Where a flat three-core lead leaves a servo's end wall, rain has to stay out and the edge of the metal must not chafe the cores, which are 1.1 mm thick and lie 1.15 mm apart. Taking the wall's outer face as zero and the middle core as centre, the opening is a round-ended slot of 4.8 x 2.2 mm through 1.45 mm of wall, widened to 5.7 x 3.1 mm for the outer 0.5 mm; the wall's inner face is flat only over the middle 2.7 mm of its width and curves into the case on both sides, so that the wall is 1.8 mm thick at the slot's ends; nothing may stand out past zero, because the case has to slide through a close frame, and a circuit board begins 0.7 mm behind the wall. The yearly need is 3,000 pieces.

It has to seal on an uneven cable and on metal at once, and be pushed in by hand, so I choose soft silicone, moulded in one piece.

The waist is 0.1 mm oversize all round the slot, and the holes for the cores are 1 mm, 0.1 mm under the cores. Above and below a core the rubber is 0.7 mm thick when free and 0.55 mm when fitted, a squeeze of about 20 %. The three holes run together through a web 0.4 mm high, so that rubber fills the valleys between the cores.

The flange fills the recess and ends flush with the wall. Behind the wall a barb holds the grommet in. It is 0.5 mm long, which keeps it off the board, and is chamfered so that it snaps through. Its rim stands 0.3 mm past the slot above and below the cores, and only over the middle 2.6 mm, where the wall is flat and the barb can catch. The wall is thicker at the slot's round ends, and a rim carried on round them would lie up to 0.3 mm inside the metal; there the rubber behind the flat wall keeps to the slot's own 4.8 x 2.2 mm outline.

The mould parts along the flat middle plane, and a slide cores the way for the lead.

The model, in build123d:

```python
"""Grommet."""

from build123d import *

LENGTH = 23
REBATE_L = 22
TRAY_INSET = 0.95
LEAD_D = 1.1
LEAD_PITCH = 1.15
PORT_L, PORT_H = 4.8, 2.2  # grommet's opening in the end wall
PORT_WALL = LENGTH / 2 - (REBATE_L / 2 - TRAY_INSET)
GROMMET_SQUEEZE, BARB_RIM, BARB_T = 0.1, 0.3, 0.5
FLANGE_RIM, FLANGE_T = 0.45, 0.5  # sunk flush with the end wall, so that the case passes the frame opening
CORE_SQUEEZE, LEAD_WEB = 0.05, 0.4  # with the port, the grommet's wall is squeezed 20 %


def level(z):
    return Plane.XY.offset(z)


def port_outline(rim=0):
    with BuildSketch() as outline:
        SlotOverall(PORT_L + 2 * rim, PORT_H + 2 * rim)
    return outline.sketch


def lead_way_outline():
    """Three lobes that grip the cores of the flat lead and fill the valleys between them."""
    with BuildSketch() as outline:
        with GridLocations(LEAD_PITCH, 0, 3, 1):
            Circle(LEAD_D / 2 - CORE_SQUEEZE)
        Rectangle(2 * LEAD_PITCH, LEAD_WEB)
    return outline.sketch


def face_at(part, z):
    """The largest level face at height z."""
    return part.faces().filter_by(Plane.XY).filter_by_position(Axis.Z, z - 0.001, z + 0.001).sort_by(SortBy.AREA)[-1]


def rim_at(part, z):
    return face_at(part, z).outer_wire().edges()


with BuildPart() as grommet:
    extrude(port_outline(GROMMET_SQUEEZE), -PORT_WALL)
    extrude(port_outline(FLANGE_RIM), -FLANGE_T)
    with BuildSketch(level(-PORT_WALL)):  # the barb's rim, only along the slot's straight sides, where the wall is flat
        Rectangle(PORT_L - PORT_H, PORT_H + 2 * BARB_RIM)
    extrude(amount=-BARB_T)
    chamfer(rim_at(grommet, -PORT_WALL - BARB_T).filter_by(Axis.X), BARB_RIM)
    extrude(level(-PORT_WALL) * port_outline(), -BARB_T)  # round the ends it stays within the slot
    extrude(lead_way_outline(), -PORT_WALL - BARB_T, mode=Mode.SUBTRACT)

result = grommet.part
```
